Fifteen a year: a block that feeds the cap sides of two air cylinders at 7 bar. Each cylinder has two fill and two vent valves. The valves are bought: body 26 mm across and 38 mm high, M8 stem 8 mm long with an air way through it. The second port is a ring in the valve's seat face, between 15.2 and 22.4 mm diameter.

Supply must enter and leave, since blocks are chained. Exhaust leaves through silencers, and each cylinder has its own hose. All fittings are G1/8, round, 13 mm across, and turned by a hexagon key from inside. The block stands on a steel floor with M5 threads at (0, ±25.5) from its centre. A cover lies 81 mm above the floor, with leads passing over the valves. Room on the floor: 140 x 75 mm for the block; fittings and hoses may reach past its ends.

All air ways can be straight drillings, so the block is milled from 6061-T6, 120 × 62 × 24 mm. With the valves on it stands 62 mm high, which leaves 19 mm for leads.

Eight valves stand in two rows at y = ±14, 28 mm apart, with at least 2 mm between bodies. Under one row runs the supply, under the other the exhaust, both open at each end. Each stem opens into the way below it. A 3.2 mm hole under the valve's ring port leads to a middle way at y = 0. That one is drilled 50 mm from each end, and the 20 mm left solid keeps the two cylinders apart.

Ways 14 mm apart let 13 mm fittings sit side by side, and 8 mm up they clear the floor by 1.5 mm. No cross drilling needs a plug.

The model, in OpenSCAD:

```openscad
// Valve manifold.

$fn = 96;
eps = 0.01;

G18 = 9.728;  // G1/8 air port
core_8 = 6.8;
core_G18 = 8.8;
clear_5 = 5.5;
manifold_l = 120;
manifold_w = 62;
manifold_h = 24;
gallery_z = 8;
row_y = 14;
feed_y = 4.6;
feed_d = 3.2;
stations = [15, 43];
manifold_screw_y = 25.5;
port_depth = 8.5;
station_depth = 10;

manifold_holes = [[0, -manifold_screw_y], [0, manifold_screw_y]];
valve_points = [for (side = [-1, 1], x = stations, y = [row_y, -row_y]) [side * x, y]];
work_depth = manifold_l / 2 - stations[0] + 5;

function feeds(points) = [for (p = points) [p[0], sign(p[1]) * feed_y]];

// Places on a face at height z that looks up.
module on(z, points) {
    for (p = points)
        translate([p[0], p[1], z]) children();
}

module drilled(d, depth) {
    translate([0, 0, -depth]) cylinder(d = d, h = depth + eps);
}

module tapped(d, core, depth, drill_depth) {
    drilled(d, depth);
    drilled(core, drill_depth);
}

module end_port(length, side, y) {
    translate([side * length / 2, y, gallery_z])
        rotate([0, side * 90, 0]) children();
}

// Each valve screws in over the supply (+y) or the exhaust (-y), and its ring port joins the middle gallery.
module manifold_body(length, points) {
    difference() {
        translate([-length / 2, -manifold_w / 2, 0])
            cube([length, manifold_w, manifold_h]);
        on(manifold_h, points)
            tapped(8, core_8, station_depth, manifold_h - gallery_z);
        on(manifold_h, feeds(points))
            drilled(feed_d, manifold_h - gallery_z + 2);
        on(manifold_h, manifold_holes)
            drilled(clear_5, manifold_h + eps);
    }
}

module manifold() {
    difference() {
        manifold_body(manifold_l, valve_points);
        for (side = [-1, 1]) {
            for (y = [row_y, -row_y])
                end_port(manifold_l, side, y)
                    tapped(G18, core_G18, port_depth, manifold_l / 2 + 1);
            end_port(manifold_l, side, 0)
                tapped(G18, core_G18, port_depth, work_depth);
        }
    }
}

manifold();
```
